Four lead screws raise the load frame of a carrier. This piece stands between each nut and the frame, and passes through the machine's lid.

Measure upward from the nut's flange. The nut's body, 34.5 across, rises 41 above it and must be free to shift 0.75 mm each way. Four shoulder screws on a 47 circle come up through the flange, with M5 threads 9.5 long. The 20 mm lead screw reaches up to 128 when the lift is down. The frame's underside lies at 133, and four M6 screws on a 47 circle come 13 down from it. The lid's underside is at 122 with the lift down, and a wiper there seals on a 60 mm rod. Travel is 80, plus 3 at each end.

Load: 1.6 kN down, and now and then a slight pull. Above the lid there are chips and coolant. 200 a year.

Strength hardly matters here: 1.6 kN on the thinnest ring, 60 outside and 36 inside, is 0.9 MPa. The wiper, the nut and the threads set the sizes, so aluminium is enough and keeps the lifted mass down.

I use drawn 60 mm bar and leave its outside as it is for the wiper. The lathe only faces it to 133, bores it and chamfers the ends. The column's foot is still well below the lid at full lift, so the wiper always has a rod to seal on.

The lower bore is 36 across and 44 deep. That gives the nut its 0.75 all round and 3 mm above. From there a 25 mm bore runs through, 2.5 clear of the lead screw, which the column covers above the lid.

The M5 threads below are 12 deep, with 3 mm of wall to the bore. The M6 threads above are 16 deep.

The model, in CadQuery:

```python
"""Lift column."""

import cadquery as cq

LIFT_Z = 241
NUT_Z, NUT_SEAT, NUT_L, NUT_FLANGE, NUT_PCD = 98, 36, 51, 10, 47
COLUMN_D = 60
COLUMN_BORE = 25
COLUMN_TAPS = (5, 12), (6, 16)  # thread and depth, below and above
PITCH = {3: 0.5, 4: 0.7, 5: 0.8, 6: 1, 8: 1.25, 10: 1.5}


def drill(part, face, d, depth):
    """Four holes on the nut's bolt circle, into an end face."""
    return (
        part.faces(face)
        .workplane(origin=(0, 0, 0))
        .polarArray(NUT_PCD / 2, 45, 360, 4)
        .hole(d, depth)
    )


def tap(part, face, d, depth):
    """Blind threads from an end face, drilled three pitches deeper."""
    part = drill(part, face, d, depth)
    return drill(part, face, round(d - PITCH[d], 1), depth + 3 * PITCH[d])


def make_lift_column():
    length = LIFT_Z - NUT_Z - NUT_FLANGE
    seat = cq.Workplane("XY").circle(NUT_SEAT / 2).extrude(NUT_L - NUT_FLANGE + 3)
    part = (
        cq.Workplane("XY")
        .circle(COLUMN_D / 2)
        .circle(COLUMN_BORE / 2)
        .extrude(length)
        .cut(seat)
    )
    part = part.faces("<Z").edges().chamfer(0.8)
    part = part.faces(">Z").edges(cq.selectors.RadiusNthSelector(-1)).chamfer(0.8)
    for (d, depth), face in zip(COLUMN_TAPS, ("<Z", ">Z")):
        part = tap(part, face, d, depth)
    return part


result = make_lift_column()
```
